A toy robot's left upper arm is closed by an outer half, which also carries the shoulder armour. Sizes in mm, outward from the seam and down from the shoulder axis.
- The inner half has sockets of 3.7 for locating, 13 and 24 down. Screws of 2.2 × 9.5 come through it there, with their heads seated 2.2 behind the seam.
- The armour has a hollow oblong spigot, 11 × 8.4 with corners of 3.9, centred 1 above the axis. It reaches from 11.45 to 5.5 out from the seam. It must sit without turning, and no fastener may show.
- The forearm's cuff, bored 11.45 and 2.8 thick, turns on the arm's lower end, half of which belongs to this part. The cuff's axis starts 12.5 ahead and 37.5 down, and points 36 degrees below level; its wall lies from 1.6 to 4.4 along that axis. An O-ring 9 × 1.5 brakes it.
- A child may pull the armour with 67 N, also at its top rim, 21 above the axis.
- Yearly: 100,000.

No fastener may show on this side, so the armour is cemented and the screws end blind. ABS takes both cement and thread-forming screws, and is moulded here with 1.8 mm walls.

The armour's spigot goes into a closed pocket of its own shape, with 0.03 mm of play a side for the cement and 1.3 mm of wall round it. The oblong form stops it turning. The glued flank is about 32 mm round and 6 mm deep, so 67 N straight out loads it with only 0.35 MPa. The same pull at the top rim, 20 mm above the spigot's middle, also pries with 1.34 N m and brings the top and bottom of the flank to about 3 MPa. A sound cemented joint in ABS bears 5 MPa or more, so it holds there too, but with far less in hand.

Two bosses of 4.4 mm take the screws. Of each screw 7.3 mm reaches past the seam, and the pilots are 9.5 deep. Chamfered spigots, 3.6 across and 0.8 high, line up the halves before the screws bite.

At the elbow the half ends in its share of the hollow stem: 11.2 mm for the cuff, a groove for the O-ring, and a flange of 13.4 mm that holds the cuff on. Everything lies along the draw, so the mould needs no slide.

CAD program (CadQuery, mm):

```python
"""Left arm outer."""

import math
import cadquery as cq


def slope(angle):
    return math.tan(math.radians(angle))


WALL = 1.8
DRAFT, RIB_DRAFT = 1.2, 0.6
SEAM, RUN = 0.01, 0.2  # each half's stand-off from its parting; a running fit
SPANS = 14
PILOT_D = 1.75
BOSS_D = 4.4
SPIGOT_D, SPIGOT_H = 3.6, 0.8
PEG_GLUE = 0.06
# rows (z, half width, back, front, n)
UPPER_ARM = [(-37.5, 11.8, -13.5, 10, 2.2), (-31, 13.7, -15.5, 12, 2.2), (-23, 14.4, -16.2, 13, 2.2), (-15, 13.2, -14.6, 12.5, 2.3), (-8, 11.4, -12, 12, 3), (0, 11.3, -12, 12, 3.6), (12, 11.3, -12, 12, 3.6)]
CUFF, FOREARM_DROP = (12.5, -37.5), 36  # the cuff's centre, and how far the forearm points below level
ELBOW = [(-26.5, 10.6, -7, 15, 2.3), (-11, 11.2, -11, 14.3, 2.3), (0.8, 11, -11.6, 11.6, 2.1)]
ARM_SCREWS = [(0, -13), (0, -24)]
STEM_D, STEM_BORE, STEM_FLANGE, CUFF_WALL = 11.2, 6, 13.4, (1.6, 4.4)  # the elbow's stem, and the wall of the cuff that turns on it
RING_D = 9
RING_GROOVE = 2
ARMOUR_POST, ARMOUR_POST_WALL, ARMOUR_POST_X = (-5.5, 5.5, -3.2, 5.2), 1.3, (5.5, 11.45)  # its hollow spigot, from the tip to the shoulder


def rod(d, at, a, b, draft):
    """A round pin or hole along X from a to b, d across at a, narrowing by draft."""
    return cq.Solid.makeCone(d / 2, d / 2 - (b - a) * slope(draft), b - a, cq.Vector(a, *at), cq.Vector(1, 0, 0))


def beyond(at=SEAM):
    """All that lies on the outer side of the parting plane, from at on."""
    return cq.Workplane("YZ", origin=(at, 0, 0)).rect(600, 600).extrude(300)


def half_outline(z, high, back, front, n, lean_by, tilt):
    """Half an outline across Z at z: back to front at the parting, as high as high. n: 2 an ellipse, 6 nearly square."""
    y, half = (back + front) / 2, (front - back) / 2
    lean = min(lean_by * high, 0.6 * half)
    turns = [k * math.pi / 400 for k in range(401)]
    rise = [abs(math.sin(t)) ** (2 / n) if 0 < k < 400 else 0 for k, t in enumerate(turns)]
    fine = [
        cq.Vector(high * r, y + (half - lean * r) * math.copysign(abs(math.cos(t)) ** (2 / n), math.cos(t)), z - tilt * high * r)
        for t, r in zip(turns, rise)
    ]
    run = [0]
    for a, b in zip(fine, fine[1:]):
        run.append(run[-1] + (b - a).Length)
    points = [fine[0]]
    for k in range(1, SPANS):
        s = run[-1] * k / SPANS
        i = max(j for j, length in enumerate(run) if length <= s)
        points.append(fine[i] + (fine[i + 1] - fine[i]) * ((s - run[i]) / (run[i + 1] - run[i])))
    points.append(fine[-1])
    ways = [cq.Vector(way * high, -lean, -way * tilt * high).normalized() * (run[-1] / SPANS) for way in (1, -1)]
    curve = cq.Edge.makeSpline(points, tangents=ways, parameters=list(range(SPANS + 1)), scale=False)
    return cq.Wire.assembleEdges([curve, cq.Edge.makeLine(fine[-1], fine[0])])


def rounded(row, depth, how):
    """Rows that close an end over depth: as a "dome", or "flat" with an edge of that radius."""
    z, half, back, front, n = row
    y, out = (back + front) / 2, []
    for f in (0.2, 0.3, 0.4, 0.5, 0.6, 0.7, 0.8, 0.87, 0.93, 0.97, 0.99, 1):
        k, edge = (f, 0) if how == "dome" else (1, abs(depth) * (1 - f))
        out.append((z + depth * (1 - math.sqrt(1 - f * f)), half * k - edge, y + (back - y) * k + edge, y + (front - y) * k - edge, n))
    return out


def even(rows, count):
    """Rows at even steps, on curves that pass through the given ones and never overshoot them."""
    steps = [math.hypot(b[0] - a[0], max(abs(v - u) for u, v in zip(a[1:4], b[1:4]))) for a, b in zip(rows, rows[1:])]
    rates = [[(v - u) / h for u, v in zip(a, b)] for a, b, h in zip(rows, rows[1:], steps)]
    slopes = [rates[0], *([2 * p * q / (p + q) if p * q > 0 else 0 for p, q in zip(a, b)] for a, b in zip(rates, rates[1:])), rates[-1]]
    out = []
    for i in range(count):
        s, k = i * sum(steps) / (count - 1), 0
        while k < len(steps) - 1 and s > steps[k]:
            s, k = s - steps[k], k + 1
        t, h = s / steps[k], steps[k]
        out.append([
            (1 + 2 * t) * (1 - t) ** 2 * a + t * (1 - t) ** 2 * h * p + t * t * (3 - 2 * t) * b + t * t * (t - 1) * h * q
            for a, b, p, q in zip(rows[k], rows[k + 1], slopes[k], slopes[k + 1])
        ])
    return out


def laid(rows, wall, start, end, count):
    """The rows set in by wall, with their ends closed."""
    def rate(k, i):
        before, after = source[max(k - 1, 0)], source[min(k + 1, len(source) - 1)]
        return (after[i] - before[i]) / (after[0] - before[0])

    source = rows
    rows = [
        (r[0], *(r[i] + wall * math.hypot(1, rate(k, i)) * (-1 if i % 2 else 1) for i in range(1, 4)), r[4])
        for k, r in enumerate(source)
    ]
    for way, (depth, how) in ((1, start), (-1, end)):
        first, rest = (rows[0], rows[1:]) if way > 0 else (rows[-1], rows[-2::-1])
        first = (first[0] + way * wall, *first[1:])
        rows = (rounded(first, way * max(depth - wall, 1), how) + rest)[::way]
    return even(rows, count)


def body(rows, wall, start, end, count):
    """The outer half of a smooth solid along Z through rows, parted at x = 0, with draft all round.
    start, end: (depth, "dome" or "flat"). With wall: the room inside."""
    rows = laid(rows, wall, start, end, count)
    near = [(rows[max(k - 1, 0)], rows[min(k + 1, count - 1)]) for k in range(count)]
    steep = [min(math.hypot(1, max(abs(b[2] - a[2]), abs(b[3] - a[3])) / (b[0] - a[0])), 4) for a, b in near]
    fan = [2 * (r[0] - rows[0][0]) / (rows[-1][0] - rows[0][0]) - 1 for r in rows]
    outlines = [half_outline(*r, slope(DRAFT) * s, slope(DRAFT) * f) for r, s, f in zip(rows, steep, fan)]
    whole = cq.Workplane(obj=cq.Solid.makeLoft(outlines))
    return whole if wall else whole.intersect(beyond())


ELBOW_AT = cq.Location((0, *CUFF), (1, 0, 0), -90 - FOREARM_DROP)  # z along the forearm, -y toward the thumb


def stem(wall=0):
    """The wrist's journal, with the groove for its O-ring and the flange that keeps the forearm on."""
    r, flange, end = STEM_D / 2, STEM_FLANGE / 2, CUFF_WALL[1] + RUN
    low, high = (sum(CUFF_WALL) / 2 + way * RING_GROOVE / 2 for way in (-1, 1))
    if wall:
        return cq.Workplane("XY", origin=(0, 0, -4)).circle(STEM_BORE / 2).extrude(13).intersect(beyond(-1))
    return (
        cq.Workplane("XZ")
        .polyline([
            (0, -4), (r, -4), (r, low - 0.05), (RING_D / 2, low + 0.05), (RING_D / 2, high - 0.05),
            (r, high + 0.05), (r, end), (flange, end + 0.1), (flange, end + 1.6), (0, end + 1.8),
        ])
        .close()
        .revolve(360, (0, 0, 0), (0, 1, 0))
        .intersect(beyond())
    )


def arm_form(wall=0):
    upper = body(UPPER_ARM, wall, (2.5, "flat"), (8, "flat"), 28)
    elbow = body(ELBOW, wall, (8, "dome"), (1.2, "flat"), 16).union(stem(wall))
    return upper.union(elbow.val().moved(ELBOW_AT))


def armour_post(a, b, draft, inset=0):
    y0, y1, z0, z1 = ARMOUR_POST

    def outline(inset):
        return cq.Sketch().rect(y1 - y0 - 2 * inset, z1 - z0 - 2 * inset).vertices().fillet(3.9 - inset)

    return (
        cq.Workplane("YZ", origin=(a, (y0 + y1) / 2, (z0 + z1) / 2))
        .placeSketch(
            outline(inset),
            outline(inset + abs(b - a) * slope(draft)).moved(cq.Location((0, 0, b - a))),
        )
        .loft(ruled=True)
    )


tip, shoulder = ARMOUR_POST_X

# the room inside, less the screw bosses and the wall of the armour's post
room = arm_form(WALL)
for at in ARM_SCREWS:
    room = room.cut(rod(BOSS_D, at, -1, 45, -RIB_DRAFT))
room = room.cut(armour_post(tip - ARMOUR_POST_WALL, 15, -RIB_DRAFT, -ARMOUR_POST_WALL))

# the chamfered ends of the bosses that pilot them in the other half
spigots = (
    cq.Workplane("YZ", origin=(0.5, 0, 0))
    .pushPoints(ARM_SCREWS)
    .circle(SPIGOT_D / 2)
    .extrude(-0.5 - SPIGOT_H)
    .faces("<X")
    .edges()
    .chamfer(0.2)
)

arm = arm_form().cut(room).union(spigots)

# the tapered holes for thread-forming screws
for at in ARM_SCREWS:
    arm = arm.cut(rod(PILOT_D + 0.05, at, -2, 9.5, RIB_DRAFT))

arm = arm.cut(armour_post(shoulder, tip - PEG_GLUE / 2, RIB_DRAFT, -PEG_GLUE / 2))

# the left-hand twin
result = arm.mirror("YZ")
```
